The drone's battery slides into a tunnel from behind, and this part shuts the tunnel and keeps the pack pressed forward against a foam pad. The owner opens it with bare fingers, and it must stay on the craft when open.

Take the centre of the mouth's outline, 58.3 wide by 35.1 high, as datum. The pack is 50 x 27 mm, centred 2.65 below, and ends 5 mm inside the mouth. Its two 5 mm leads come out side by side, 4.7 below the datum, and turn upward. A 12.4 x 7.6 x 4.2 balance plug and a flat pull loop need a place behind the pack.

The tunnel has a 2 mm hinge pin 20.75 below the datum and 1 behind the mouth, between ears 18 apart. On each outer side wall is a catch that reaches out to 29.95 from the centre. Its forward face lies 21.6 ahead of the mouth, and it runs from 1.6 below the datum upward. The pack weighs 390 g. 2,000 a year.

Opening by hand on every flight calls for hooks that flex, so I mould the door in PC-ABS, hooks included. Each hook catches 22 mm ahead of the plate, which gives 0.4 mm of play at the catch. Freeing it bends it about 1.5 mm; with a root near 2.2 mm thick the strain is 1.5 x 2.2 x 1.5 / 22² = 1 %, which suits this plastic if the root is rounded. The hook's inner face is stretched at every opening, so the corner where it meets the plate has a 0.8 mm radius. A sharp corner would about double the strain there, and in time the hook would crack. The 1.1 mm between the hook's root and the mouth's outline leaves room for the radius.

The plate is 2 mm thick. A hollow frame, 48 x 25.6 mm at its tip, reaches 5 mm in and pushes on the pack's end; the balance plug and the pull loop lie inside it. A 13 mm slot, open at the top, lets the leads out.

Windows in the plate behind the barbs let the mould reach under them, so it needs no slides. The 17 mm knuckle is drilled 2.2 for the pin, and a heel below it stops the door at about 118 degrees, well clear of the pack.

CAD program (CadQuery, mm):

```python
"""Battery door. Shuts the tunnel and pushes the pack against its foam pad; z points to the nose."""

import math
import cadquery as cq

GAP = 0.3  # play beside moulded pieces
WALL = 1.4
DRAFT, DEEP_DRAFT, SHUT_DRAFT = 1, 0.6, 4  # degrees: as a rule, on deep walls and pins, and where steel shuts on steel
BATTERY = (50, 145, 27)
BAY_W = 51.4
BAY_H = 29
BAY_PAD = 5.2
DOOR_T, DOOR_SPIGOT = 2, 5
BAY_L, BAY_TAPER = BAY_PAD + BATTERY[1] + DOOR_SPIGOT, math.tan(math.radians(DEEP_DRAFT))
MOUTH_W, MOUTH_H = (round(size + 2 * (BAY_L * BAY_TAPER + WALL), 1) for size in (BAY_W + 0.8, BAY_H))
PACK_Z = WALL + (BATTERY[2] - MOUTH_H) / 2  # the pack's middle in it
KNUCKLE_D, KNUCKLE_W, HINGE_PIN, HEEL = 5.4, 17, (2, 30), 5  # the door hangs on a pin under the mouth, and its heel stops it
HINGE_DROP = KNUCKLE_D / 2 + 0.5
HINGE = cq.Plane((0, -MOUTH_H / 2 - HINGE_DROP, -DOOR_T / 2), (0, 1, 0), (1, 0, 0))  # in the door's frame
LATCH_L = 22
LATCH_T = 2
LATCH_ROOT = 0.8  # the radius where a hook's inner face, stretched at every opening, meets the plate
LATCH_Y = (-2, 13)
BARB_W = 6
CATCH = 1.1
LATCH_X = MOUTH_W / 2 + CATCH + GAP


def lean(depth, draft=DRAFT):
    return abs(depth) * math.tan(math.radians(draft))


def wedge(x0, x1, y0, y1, narrow, wide, r=0, draft=DRAFT):
    """A moulded pad, rib or pocket: its sizes hold at the height narrow, and it widens toward the height wide."""
    out = lean(wide - narrow, draft)
    plan = cq.Sketch().rect(x1 - x0 + 2 * out, y1 - y0 + 2 * out)
    if r:
        plan = plan.vertices().fillet(r + out)
    base = cq.Plane(((x0 + x1) / 2, (y0 + y1) / 2, wide), (1, 0, 0), (0, 0, narrow - wide))
    return cq.Workplane(base).placeSketch(plan).extrude(abs(wide - narrow), taper=draft)


def barb_windows():
    """The ways through the door, by which the mould reaches under the barbs."""
    middle = sum(LATCH_Y) / 2
    depth = LATCH_L + DOOR_T + 1
    out = lean(depth, SHUT_DRAFT - 1)
    window = (
        cq.Workplane("XY", origin=(LATCH_X - (CATCH + GAP + 0.8 * out) / 2, middle, -DOOR_T - 1))
        .rect(CATCH + GAP + 1.2 * out, BARB_W + 2 * out)
        .workplane(offset=depth)
        .center(0.4 * out, 0)
        .rect(CATCH + GAP, BARB_W)
        .loft(combine=True)
    )
    return window.union(window.mirror("YZ"))


def door_moulding():
    middle = sum(LATCH_Y) / 2

    # inside a hook; its rounded edge leaves the radius at the hook's root
    room = (
        wedge(BAY_W / 2, LATCH_X - lean(LATCH_L + 8, DEEP_DRAFT), LATCH_Y[0] - 5, LATCH_Y[1] + 5, 0, LATCH_L + 9, draft=DEEP_DRAFT)
        .faces("<Z")
        .edges(">X")
        .fillet(LATCH_ROOT)
    )

    foot = cq.Workplane("XY", origin=(MOUTH_W / 2 - 1, LATCH_Y[0] - 0.1, -DOOR_T)).box(
        LATCH_X + LATCH_T - MOUTH_W / 2 + 1, LATCH_Y[1] - LATCH_Y[0] + 0.2, DOOR_T, centered=False
    )
    barb = (
        cq.Workplane("XZ", origin=(0, middle, 0))
        .polyline([
            (LATCH_X + 0.5, LATCH_L),
            (LATCH_X + 0.5, LATCH_L + 5),
            (LATCH_X - CATCH - GAP, LATCH_L + 0.8),
            (LATCH_X - CATCH - GAP, LATCH_L),
        ])
        .close()
        .extrude(BARB_W / 2, both=True)
    )
    hook = (
        wedge(LATCH_X - 2 * LATCH_ROOT, LATCH_X + LATCH_T - 0.4, LATCH_Y[0] + 0.3, LATCH_Y[1] - 0.3, LATCH_L + 8, 0, draft=DEEP_DRAFT)
        .union(foot)
        .cut(room)
        .union(barb)
    )

    half, high = BATTERY[0] / 2 - 1, BATTERY[2] / 2 - 0.7
    plate = (
        cq.Workplane("XY", origin=(0, 0, -DOOR_T))
        .box(MOUTH_W, MOUTH_H, DOOR_T, centered=(True, True, False))
        .edges("|Z")
        .fillet(2.2)
    )
    heel = (
        cq.Workplane(HINGE)
        .center((HINGE_DROP + 1 - HEEL) / 2, 0)
        .rect(HINGE_DROP + 1 + HEEL, DOOR_T)
        .extrude(KNUCKLE_W / 2, both=True)
    )
    knuckle = cq.Workplane(HINGE).circle(KNUCKLE_D / 2).extrude(KNUCKLE_W / 2, both=True)
    return (
        wedge(-half, half, PACK_Z - high, PACK_Z + high, DOOR_SPIGOT, 0, r=2.5)
        .cut(wedge(WALL - half, half - WALL, PACK_Z - high + WALL, PACK_Z + high - WALL, 0, DOOR_SPIGOT, r=1.2))
        .union(plate)
        .cut(wedge(-6.5, 6.5, -8.5, BAY_H, -DOOR_T, DOOR_SPIGOT, r=3))
        .union(hook)
        .union(hook.mirror("YZ"))
        .cut(barb_windows())
        .union(heel)
        .union(knuckle)
    )


pin_hole = cq.Workplane(HINGE).circle(HINGE_PIN[0] / 2 + 0.1).extrude(KNUCKLE_W, both=True)

result = door_moulding().cut(pin_hole)
```
